- Closes the idle side of a robot's forearm over a moving coil of cables.
- Datum: the wrist's pitch axis, x forward along the forearm, z up, on the forearm's machined side face.
- The cover's seat on it is 76 mm high, ends in a 38 mm radius round the axis, and runs back to x = −139 with 6 mm corners. Round the seat's rear end the face runs on by 2 mm or more.
- M3 threads in it at (−130, ±33), (−65, ±33), (0, ±32.5) and (32.5, 0).
- A soft gasket lies between, 0.8 mm thick when tight.
- The coil, its clamp and the bearing's screws need 13 mm of height above the face.
- Inside pressure up to 8 mbar; paint mist and gun wash outside. It must wipe clean. The mist can catch fire, so no metal part may stand insulated.
- Comes off for service of the cables.
- One a robot: 300 a year.

This is a shallow lid with a thin rim that must seal. Milled from 6061-T6 plate, it has a flat rim without a pattern or a second facing, and walls of 2.5 mm.

The cover is 15.7 mm thick with a 13.2 mm pocket. With the gasket that gives 14 mm over the forearm, 1 mm more than the coil needs. Air pressure is no load: 800 Pa on 0.0128 m² is 10 N.

Seven M3 screws stand in bosses of 4.3 mm radius that merge with the rim. Pocket corners of 3.2 mm let one ordinary cutter do the inside. The heads are sunk in 6 mm counterbores, and a 3 mm round runs along the outer edge, so paint has little to cling to but the hexagons in the heads and the 0.25 mm gaps round them. A cloth doesn't reach into those, so an 8 mm masking dot goes over each screw and is changed when it is dirty. The cover is tumbled to deburr it, then painted black with its seven screw seats masked: the gasket insulates, and only the screws earth the cover.

CAD program (CadQuery, mm):

```python
"""Wrist cover, drawn flat: x runs forward from the pitch axis, y down, and z away from the forearm, from 0 on the gasket's outer face."""

import cadquery as cq

GASKET_GAP = 0.8
CLEAR = 3.4

FORK_FACE = 46
FORK_END = 38
BLACK_REAR, BLACK_FACE, BLACK_WALL, BLACK_EDGE = -139, 62.5, 2.5, 3
BLACK_SPOTS = [(-130, -33), (-130, 33), (-65, -33), (-65, 33), (0, -32.5), (0, 32.5), (32.5, 0)]
HEAD_DEPTH = 3.5
HEAD_POCKET = 6

BLACK_T = BLACK_FACE - FORK_FACE - GASKET_GAP
BLACK_BOSS = (4.3, 3.2)


def black_outline(inset=0):
    """The cover's outline: a round front end and two rounded rear corners."""
    rear, side = BLACK_REAR + inset, FORK_END - inset
    return (
        cq.Workplane("XY")
        .moveTo(0, -side)
        .threePointArc((side, 0), (0, side))
        .lineTo(BLACK_REAR + 6, side)
        .tangentArcPoint((rear, FORK_END - 6), relative=False)
        .lineTo(rear, 6 - FORK_END)
        .tangentArcPoint((BLACK_REAR + 6, -side), relative=False)
        .close()
    )


def black_pocket(deep):
    """A milled pocket within the outline, with a boss round each screw."""
    boss, corner = BLACK_BOSS
    bosses = cq.Workplane("XY").pushPoints(BLACK_SPOTS).circle(boss).extrude(deep)
    sharp = black_outline(BLACK_WALL).extrude(deep).cut(bosses)
    wire = sharp.faces(">Z").val().outerWire()
    milled = wire.offset2D(-corner)[0].offset2D(corner)[0]
    return cq.Workplane(obj=milled).toPending().extrude(-deep)


thick = BLACK_T
floor = BLACK_WALL

cover = black_outline().extrude(thick).faces(">Z").edges().fillet(BLACK_EDGE)
cover = cover.cut(black_pocket(thick - floor))

# Clearance holes for the screws, and counterbores for their heads
result = (
    cover.faces(">Z")
    .workplane(origin=(0, 0, 0))
    .pushPoints(BLACK_SPOTS)
    .cboreHole(CLEAR, HEAD_POCKET, HEAD_DEPTH)
)
```
